Please design the lid that closes a gear case on a hand-sized pipe robot and carries the outer wheel bearings. We need 30 a year, for clean, dry use.

Datum: one axle at x = 0, the other at x = −73, both at z = 0; y points outward. The case ends at y = 19, with a 20.5 mm outer radius round each axle and 18.5 mm inside. It takes 2 mm screws at x = −22.5 and −50.5, z = ±17.5.

Bearings are 4 x 8 x 3 mm with a 9.2 mm flange, which must sit on y = 26.1. Wheel rollers sweep from y = 27.3 outward. Gear hubs reach y = 20.6: 9 mm ones on the axles, 8 mm ones at x = −36.5, z = ±10. Two idlers end at y = 17, on 3 mm pins that end at y = 21, at (−24.4, 2.0) and (−48.6, −2.0). Each pin carries about 33 N, shared with the case.

The lid repeats the outline of the plate on the robot's other side, with its horn, whose tip stands at z = 42. There the horn is a stop for the folded end link; nothing touches the lid's own.

The lid supports the free ends of both idler pins and one bearing of each axle, so its hole positions set how the gears mesh. I print it in PA12 and ream the bearing and pin seats in one jig.

The plate is 4 mm thick. Bearing bosses of 13 mm rise to y = 26.1, which leaves 1.2 mm to the rollers. Their 7.95 mm seats grip the 8 mm bearings. The pins enter 3.05 mm holes, so they locate the lid as it closes. Round each pin a 6 mm boss comes down to y = 17.2, 0.2 mm from the idler.

Pockets to y = 21.2 clear the gear hubs by 0.6 mm. A hollow 1.5 mm deep lightens the plate inside a 5 mm land. Lips 1.2 mm high drop inside the case rim with 0.4 mm to spare. Screw heads are sunk 1.8 mm. A pierced horn stands on the upper edge.

CAD program (build123d, mm):

```python
"""Front gear cover."""

from math import acos, atan2, cos, degrees, hypot, radians, sin, tan
from build123d import *

PITCH = 73  # joint to joint
END_FOLD = 70  # bend of the outer joints, on their stops
LEAD_IN = 0.4
LINK_R = 20.5  # half height, and radius of the lobes
EDGE = 2.3  # chamfer of the long edges
PLATE_IN, PLATE_OUT = 19, 23
CASE_RIM = 2
BAY_TO = 49
FRONT_SCREWS = [(x, z) for x in (22.5, 50.5) for z in (-17.5, 17.5)]
HORN_FROM, HORN_SLOPE, HORN_TIP_R = 19, 26, 2
HORN_WINDOW = [(30, LINK_R - EDGE), (56.5, LINK_R - EDGE), (62.2, 34)]
BOSS_D, BOSS_Y = 13, 26.1  # bearing boss
ARBOR_D, RECESS_D, RECESS_Y = 21.6, 28.6, 20.4  # arbor and room of an outer spring
CAP_HUB_L = 1.8
CAP_PILOT = 10.8
CAP_APART = 16.4
COVER_RELIEF, COVER_LAND = 1.5, 5  # depth of a gear cover's hollow, and the rim that it leaves
BEARING_SEAT = 7.95  # reamed; tight on the bearing, and the seat of a joint tube as well
CLEAR = 2.3
HEAD_SINK = (4.2, 1.8)
SMALL_PILOT = 1.3
MODULE = 0.5
PINION_Z, IDLER_Z, GEAR_Z = 20, 38, 60
GEAR_Y = 14
GEAR_W = 3
GEAR_HUB_D, PINION_HUB_D = 9, 8
IDLER_HUB, END_PLAY = (6, 2.3), 0.2
KNOCK_OUT = 2
IDLER_BORE = 3.05  # in the idler, and in the bulkhead and the gear cover, which the pin locates
COVER_POCKET_Y = 21
THRUST_Y = GEAR_Y + GEAR_W + END_PLAY  # the cover's boss, which an idler runs against
MOTOR_AT = (PITCH / 2, 10)  # along the link, and off its axis
BLOCK_STOP = 16
FOLD_WIRE = 1.3
FOLD_COIL = 26
FOLD_TURNS = 3
FOLD_LEG = 11
FOLD_KNEE = 31
CUT = Mode.SUBTRACT
DOWN = (Align.CENTER, Align.CENTER, Align.MAX)
Y = (0, 1, 0)


def polar(r, angle):
    return r * cos(radians(angle)), r * sin(radians(angle))


def side(y):
    """The plane square to the axles at y, with x along the link and its own y upward."""
    return Plane.XZ.offset(-y)


def facing(x, y, z, out, angle=0):
    """A place whose z points along the axles, to the far side (out = 1) or the near side (-1)."""
    return Plane((x, y, z), x_dir=(cos(radians(angle)), 0, sin(radians(angle))), z_dir=(0, out, 0)).location


def mouths(points, y, out):
    return [facing(x, y, z, out) for x, z in points]


def turned(profile):
    """The solid of revolution about z of a half section (radius, z)."""
    with BuildPart() as piece:
        with BuildSketch(Plane.XZ):
            Polygon(*profile, align=None)
        revolve(axis=Axis.Z)
    return piece.part


def bore(d, depth, lead=LEAD_IN, both=False):
    """A hole from z = 0 down, with a lead-in at its mouth or at both ends."""
    far_end = [(d / 2 + lead, -depth), (d / 2, lead - depth)] if both else [(d / 2, -depth)]
    return turned([(0, 0), (0, -depth), *far_end, (d / 2, -lead), (d / 2 + lead, 0)])


def counterbore(d, depth, sink):
    return turned([(0, 0), (0, -depth), (d / 2, -depth), (d / 2, -sink[1]), (sink[0] / 2, -sink[1]), (sink[0] / 2, 0)])


def sector(r0, r1, start, end):
    with BuildSketch() as ring:
        with BuildLine():
            outer = CenterArc((0, 0), r1, start, end - start)
            inner = CenterArc((0, 0), r0, start, end - start)
            Line(inner @ 0, outer @ 0)
            Line(inner @ 1, outer @ 1)
        make_face()
    return ring.sketch


def idler_between(axle, motor):
    """Centre of the idler that meshes with both, on the side nearer the link's axis."""
    to_axle, to_motor = MODULE * (GEAR_Z + IDLER_Z) / 2, MODULE * (PINION_Z + IDLER_Z) / 2
    apart = hypot(motor[0] - axle[0], motor[1] - axle[1])
    way = degrees(atan2(motor[1] - axle[1], motor[0] - axle[0]))
    off = degrees(acos((to_axle**2 + apart**2 - to_motor**2) / (2 * to_axle * apart)))
    x, z = min((polar(to_axle, way + turn) for turn in (off, -off)), key=lambda p: abs(p[1]))
    return axle[0] + x, axle[1] + z


INNER_AXLE, OUTER_AXLE = (0, 0), (PITCH, 0)
UPPER_MOTOR, LOWER_MOTOR = MOTOR_AT, (MOTOR_AT[0], -MOTOR_AT[1])
INNER_TRAIN = (INNER_AXLE, idler_between(INNER_AXLE, UPPER_MOTOR), UPPER_MOTOR)
OUTER_TRAIN = (OUTER_AXLE, idler_between(OUTER_AXLE, LOWER_MOTOR), LOWER_MOTOR)
FOLD_EXIT = degrees(acos(FOLD_COIL / 2 / FOLD_KNEE))
FOLD_START = END_FOLD + FOLD_EXIT + 360 * FOLD_TURNS
CAP_Y = BOSS_Y - CAP_HUB_L
CAP_SCREWS = [(PITCH + way * CAP_APART / 2, 0) for way in (-1, 1)]


def link_outline(r, start=None):
    with BuildSketch() as outline:
        with Locations((PITCH / 2, 0)):
            SlotCenterToCenter(PITCH, 2 * r)
        if start:
            with Locations((start, 0)):
                Rectangle(PITCH, 3 * r, align=(Align.MAX, Align.CENTER), mode=CUT)
    return outline.sketch


def horn_outline(pierced, start):
    """The horn, in the outline of the opposite plate's, whose front edge is a stop. Nothing touches this one."""
    foot = LINK_R - EDGE
    toe = PITCH + (foot * cos(radians(END_FOLD)) - BLOCK_STOP) / sin(radians(END_FOLD))
    rise = (toe - HORN_FROM) / (1 / tan(radians(HORN_SLOPE)) - 1 / tan(radians(END_FOLD)))
    with BuildSketch() as horn:
        Polygon((HORN_FROM, foot), (toe, foot), (toe + rise / tan(radians(END_FOLD)), foot + rise), align=None)
        fillet(horn.vertices().sort_by(Axis.Y)[-1], HORN_TIP_R)
        if pierced:
            Polygon(*HORN_WINDOW, align=None, mode=CUT)
        else:
            with Locations((start, foot)):
                Rectangle(BAY_TO - start, EDGE, align=Align.MIN)
        if start:
            with Locations((start, 0)):
                Rectangle(PITCH, PITCH, align=(Align.MAX, Align.MIN), mode=CUT)
    return horn.sketch


def side_plate(axles, screws, start=None, pierced=True, sprung=False):
    """The plate with its lobes, horn, bearing bosses and screw holes. This lid holds no spring, so sprung stays False."""
    with BuildPart() as plate:
        extrude(side(PLATE_IN) * link_outline(LINK_R), PLATE_OUT - PLATE_IN, dir=Y)
        chamfer(plate.faces().sort_by(Axis.Y)[-1].edges(), EDGE)
        if start:
            split(bisect_by=Plane.YZ.offset(start))
        extrude(side(PLATE_IN) * horn_outline(pierced, start), PLATE_OUT - PLATE_IN, dir=Y)
        if sprung:
            with BuildSketch(side(RECESS_Y)):  # the outer spring's coil and short leg lie here
                with Locations(Location(OUTER_AXLE, FOLD_START)):
                    Circle(RECESS_D / 2)
                    with Locations((FOLD_COIL / 2, 0)):
                        Rectangle(FOLD_WIRE + 0.4, FOLD_LEG + 1, align=(Align.CENTER, Align.MIN))
            extrude(amount=PLATE_OUT - RECESS_Y, dir=Y, mode=CUT)
            with Locations(*mouths([OUTER_AXLE], CAP_Y, 1)):
                Cylinder(ARBOR_D / 2, CAP_Y - RECESS_Y, align=DOWN)
            with Locations(*mouths(CAP_SCREWS, CAP_Y, 1)):
                add(bore(SMALL_PILOT, CAP_Y - PLATE_IN, 0.3), mode=CUT)
        for axle in axles:
            r = (CAP_PILOT if sprung and axle == OUTER_AXLE else BOSS_D) / 2
            with Locations(*mouths([axle], BOSS_Y, 1)):
                add(turned([(0, 0), (0, RECESS_Y - BOSS_Y), (r, RECESS_Y - BOSS_Y), (r, -0.3), (r - 0.3, 0)]))
                add(bore(BEARING_SEAT, BOSS_Y - PLATE_IN, 0.3, both=sprung), mode=CUT)
        with Locations(*mouths(screws, PLATE_OUT, 1)):
            add(counterbore(CLEAR, PLATE_OUT - PLATE_IN, HEAD_SINK), mode=CUT)
    return plate.part


def gear_cover(trains, screws, start=None):
    """The plate, with the hollow, lips, pockets and pin bosses of its inner face."""
    with BuildPart() as cover:
        add(side_plate([train[0] for train in trains], screws, start))
        with BuildSketch(side(PLATE_IN)):
            add(link_outline(LINK_R - COVER_LAND, start and start + COVER_LAND))
            with Locations(*[train[0] for train in trains]):
                Circle(BOSS_D / 2 + 1, mode=CUT)
        extrude(amount=COVER_RELIEF, dir=Y, mode=CUT)
        for axle, idler, motor in trains:
            lip = LINK_R - CASE_RIM - 0.4
            outward = 0 if axle[0] else 180
            extrude(side(PLATE_IN) * Pos(axle) * sector(lip - 1.4, lip, outward - 110, outward + 110), -1.2, dir=Y)
            for at, d in ((axle, GEAR_HUB_D + 1), (motor, PINION_HUB_D + 1.5)):
                with Locations(*mouths([at], PLATE_IN, -1)):
                    add(bore(d, COVER_POCKET_Y - PLATE_IN + END_PLAY), mode=CUT)
            with Locations(*mouths([idler], THRUST_Y, -1)):
                Cylinder(IDLER_HUB[0] / 2, PLATE_IN + COVER_RELIEF - THRUST_Y, align=DOWN)
                add(bore(IDLER_BORE, COVER_POCKET_Y + END_PLAY - THRUST_Y), mode=CUT)
                Cylinder(KNOCK_OUT / 2, PLATE_OUT - THRUST_Y, align=DOWN, mode=CUT)
    return cover.part


with BuildPart() as cover:
    add(gear_cover([OUTER_TRAIN, INNER_TRAIN], FRONT_SCREWS))
    mirror(about=Plane.YZ, mode=Mode.REPLACE)

result = cover.part
```
